Wire wound round a stator tooth must not touch the iron where it turns over the end. This piece covers one end of one tooth and holds the end turns in place; 24 per motor make 480,000 a year.

Let z = 0 be the stack's end, positive outward. The tooth is 10 mm wide and its flanks run from 41.5 to 54 mm from the motor's axis. For the first 6.5 mm below z = 0 the slot has 0.8 mm of room on each iron face; deeper in, the iron steps out by that much, and a film liner must lie flat across the step. The neighbouring tooth's space begins at a plane 15° from the tooth's centreline.

The coil is two 1 mm strands, 24 turns, and builds 6.5 mm high over the end. At the rear a circuit board rests on the piece at z = 9.5. The rotor turns within 38.75 mm radius. Expect 115 °C at the winding.

The walls are thin, hot and under wire tension, so I mould the cap in PPS with 40% glass.

Two channels, 0.8 mm thick, reach 6 mm into the slot. That fills the room in the end iron and leaves the liner a flush surface. They lean 0.06 mm off the iron at their tips, so the cap starts easily and tightens as it goes home.

Over the tooth's end lies a saddle 2 mm high with 1.7 mm corner radii, so the wire does not turn over a sharp edge. Saddle and coil together reach 8.5 mm. Two cheeks, 1.5 mm thick at the root, rise to 9.5 mm: they keep the turns from spilling toward rotor or frame, and carry the board 1 mm clear of them. The inner cheek is 20.6 mm wide and the outer 26.8 mm, which keeps both inside the 15° planes. The inner one starts 40.8 mm from the axis, 2 mm clear of the rotor.

The part in CadQuery (millimetres):

```python
"""Tooth insulator. An end cap for the tooth along x, whose short channels lap the slot liners: z = 0 lies on the end of the stack."""

import cadquery as cq

TOOTH_W = 10
SHOE_BACK = 41.5
YOKE_AT = 54
LINER_T, LINER_L, LINER_LEAN, LINER_WINGS = 0.8, 6, 0.06, (10.3, 13.4)
SADDLE_H, CHEEK_H, CHEEK_LAP = 2, 9.5, 0.7


def liner_section(lean):
    """The channel that lines one flank of a tooth; it stands off the iron by lean."""
    inner, outer, flank = SHOE_BACK + lean, YOKE_AT - lean, TOOTH_W / 2 + lean
    short, long = LINER_WINGS[0] + lean, LINER_WINGS[1] + lean
    return [(inner, flank + 0.3), (inner + 0.3, flank), (outer - 0.3, flank), (outer, flank + 0.3), (outer, long), (outer - LINER_T, long),
            (outer - LINER_T, flank + LINER_T), (inner + LINER_T, flank + LINER_T), (inner + LINER_T, short), (inner, short)]


saddle = TOOTH_W / 2 + LINER_T
liner = (
    cq.Workplane("XY", origin=(0, 0, -LINER_L))
    .polyline(liner_section(LINER_LEAN)).close()
    .workplane(offset=LINER_L)
    .polyline(liner_section(0)).close()
    .loft(ruled=True)
)
bridge = (
    cq.Workplane("YZ", origin=(SHOE_BACK, 0, 0))
    .polyline([(-saddle, 0), (saddle, 0), (saddle - 0.03, SADDLE_H), (0.03 - saddle, SADDLE_H)]).close()
    .extrude(YOKE_AT - SHOE_BACK)
    .faces(">Z").edges("|X").fillet(1.7)
)
insulator = bridge.union(liner).union(liner.mirror("XZ"))

# Cheeks that hold the end turns
for first, second, half in ((SHOE_BACK - CHEEK_LAP, SHOE_BACK + LINER_T, LINER_WINGS[0]), (YOKE_AT - LINER_T, YOKE_AT + CHEEK_LAP, LINER_WINGS[1])):
    cheek = (
        cq.Workplane("XY")
        .moveTo((first + second) / 2, 0)
        .rect(second - first, 2 * half)
        .extrude(CHEEK_H, taper=0.7)
    )
    insulator = insulator.union(cheek)

result = insulator
```
